- Shows the user how far a blade-tension spring is squeezed.
- Datum: the spring's upper seat and the centre line of the window below it.
- A square nut squeezes the spring from below. Its lower edge is the pointer: 52 mm below the seat with the spring free, and 1 mm higher for each millimetre of squeeze.
- The nut is seen through a window 5 mm wide, from 27 to 75 mm below the seat. Its face lies 5 mm behind the face round the window.
- Settings to mark: 2, 3, 4, 5 and 6 mm of squeeze (450 to 1,340 N).
- The face round the window is flat, 23 mm wide, from 6 mm above the seat to 84 mm below. A screw boss comes within 11.3 mm of the centre line on the left, as the user faces it.
- No load. Dust and fingers; 3,000 a year.

This is a label with a hole, so I make it from 0.5 mm aluminium sheet. One laser engraves the marks and figures and cuts the outline, and no tool is needed.

The plate is 22 mm wide, which keeps it on the flat face and 0.3 mm clear of the boss. It is 63 mm long and frames the window with a slot of the same 5 x 48 mm, so it hides nothing of the nut.

The marks follow from the nut's edge: 52 mm less the squeeze, so they lie 50, 49, 48, 47 and 46 mm below the seat. Each is 5 mm long and 0.3 mm wide and stands right of the slot, 1 mm from its edge, where the eye can carry it across to the nut. The eye must be level with the nut for that: the marks stand 5.5 mm in front of it, so from 10° above, the scale shows 1 mm too much squeeze. The saw's manual has to say so.

With bare marks nobody could tell that the lowest means 2 mm and not 1, and a spring set one mark wrong is some 220 N out. So a "2" stands under the lowest mark and a "6" over the highest, each 2 mm high and 0.5 mm clear of its mark. They are drawn in straight strokes as wide as the marks, so the laser's drawing needs no font.

The part in OpenSCAD (millimetres):

```openscad
// Tension scale. The origin lies on the window's centre line, 29 mm below the spring's seat, on the plate's back.
// Z points up; the marks face +Y, so +X is the user's left.

$fn = 96;

SPRING_SEAT = 29;
SPRING_FREE = 32;
TENSION_NUT_H = 20;
// u0, u1, v0, v1, radius
SCALE_PLATE = [-11, 11, -53, 10, 2];
SCALE_SLOT = [-2.5, 2.5, -46, 2, 2.4];
SCALE_T = 0.5;
SCALE_TICKS = [for (squeeze = [2:6]) [-6, SPRING_SEAT - SPRING_FREE - TENSION_NUT_H + squeeze]];
TICK_LENGTH = 5;
// The end marks' figures, 2 high: strokes through points (to the user's right, up) from the figure's middle
FIGURE_LINE = 0.3;
FIGURE_RISE = 1.65; // from a mark's middle to its figure's
FIGURE_2 = [[-0.45, 0.85], [0.45, 0.85], [0.45, 0], [-0.45, 0], [-0.45, -0.85], [0.45, -0.85]];
FIGURE_6 = [[0.45, 0.85], [-0.45, 0.85], [-0.45, -0.85], [0.45, -0.85], [0.45, 0], [-0.45, 0]];
SCALE_FIGURES = [[SCALE_TICKS[0] - [0, FIGURE_RISE], FIGURE_2], [SCALE_TICKS[4] + [0, FIGURE_RISE], FIGURE_6]];

module oblong(size) {
    radius = size[4];
    translate([size[0] + radius, size[2] + radius])
        offset(r = radius)
            square([size[1] - size[0] - 2 * radius, size[3] - size[2] - 2 * radius]);
}

module figure(points) {
    for (k = [1:len(points) - 1])
        hull()
            for (point = [points[k - 1], points[k]])
                translate(point)
                    square(FIGURE_LINE, center = true);
}

module plate() {
    difference() {
        translate([0, SCALE_T, 0])
            rotate([90, 0, 0])
                linear_extrude(SCALE_T)
                    difference() {
                        oblong(SCALE_PLATE);
                        oblong(SCALE_SLOT);
                    }
        for (tick = SCALE_TICKS)
            translate([tick[0], SCALE_T, tick[1]])
                cube([TICK_LENGTH, 0.4, 0.3], center = true);
        for (item = SCALE_FIGURES)
            translate([item[0][0], SCALE_T - 0.2, item[0][1]])
                rotate([90, 0, 180]) // reads from +Y
                    linear_extrude(0.4)
                        figure(item[1]);
    }
}

plate();
```
